A robot is caught by a strap of 1.5 mm polyester webbing, and each end of the strap needs reinforcing where it is held. Measured from the fixing hole, the strap's end is 30 mm wide, reaches 11 mm below the hole with rounded corners, one of them cut at a slant, and begins to taper 26 mm above it. A bush with a neck 5 mm across and 2.6 mm long passes through, between a flange and a washer that are both 12 mm across. A catch at 3 g pulls 69 N on each end. The reinforcement lies on the strap's inner face and must not show past its edge. Ten are needed a year.

The weak place is the cloth round the hole, so I double it there with the same 1.5 mm webbing. Two layers share the 69 N. On the bush's neck that is 69 / (5 x 2.6) = 5.3 MPa, before any help from the clamp's friction. Together they are 3 mm thick on a 2.6 mm neck, so flange and washer squeeze them by 0.4 mm.

The patch copies the strap's outline, slanted corner included, and has the same 5 mm hole. It is 45 mm long and ends 34 mm above the hole, which leaves room for a box stitch all round the clamped area. A laser cuts it and seals the polyester edge in the same pass, so it needs no hem.

The model, in FreeCAD:

```python
"""Handle patch. Doubles each end of the strap on its inside, sewn on with a box stitch round the hole"""

import math
import FreeCAD as App
import Part
from FreeCAD import Vector

HANDLE_BUSH = dict(neck=(5, 2.6))       # the washer is tight on its neck, and squeezes both layers of webbing by 0.4
HANDLE = dict(lean=32, rise=84, root=30, grip=14, t=1.5, end=11, lap=45)


def outline(*corners):
    """A closed outline; a corner's third number is its radius."""
    points, marks, edges = [Vector(c[0], c[1], 0) for c in corners], [], []
    for k, (corner, p) in enumerate(zip(corners, points)):
        a, b = (points[k - 1] - p).normalize(), (points[(k + 1) % len(points)] - p).normalize()
        r, half = corner[2] if len(corner) > 2 else 0, a.getAngle(b) / 2
        marks.append([p + a * (r / math.tan(half)), p + (a + b).normalize() * (r / math.sin(half) - r), p + b * (r / math.tan(half))] if r else [p])
    for mark, after in zip(marks, marks[1:] + marks[:1]):
        if len(mark) == 3:
            edges.append(Part.Arc(*mark).toShape())
        if (after[0] - mark[-1]).Length > 1e-6:
            edges.append(Part.LineSegment(mark[-1], after[0]).toShape())
    return Part.Face(Part.Wire(edges))


def mirrored(corners, sx, sy):
    """The other half of a symmetric outline."""
    return [(sx * c[0], sy * c[1], *c[2:]) for c in corners[::-1]]


def handle_outline():
    """The strap seen from the side, with its hole at the origin; its rear corner is cut at a slant of HANDLE's lean, which comes level when the strap leans back by as much on the robot."""
    root, grip, end, top = HANDLE["root"] / 2, HANDLE["grip"] / 2, -HANDLE["end"], HANDLE["rise"] + 1
    half, cut = [(root, 26), (grip, 58), (grip, top)], 12
    foot = [(-root, end, 10), (root - cut, end, 10), (root, end + cut * math.tan(math.radians(HANDLE["lean"])), 5)]
    hole = Part.Face(Part.Wire(Part.makeCircle(HANDLE_BUSH["neck"][0] / 2)))
    return outline(*foot, *half, *mirrored(half, -1, 1)).cut(hole)


patch = handle_outline().extrude(Vector(0, 0, HANDLE["t"]))
patch = patch.cut(Part.makeBox(2 * HANDLE["root"], 2 * HANDLE["rise"], HANDLE["t"] + 2,
                               Vector(-HANDLE["root"], HANDLE["lap"] - HANDLE["end"], -1)))

result = patch
Part.show(result)
```
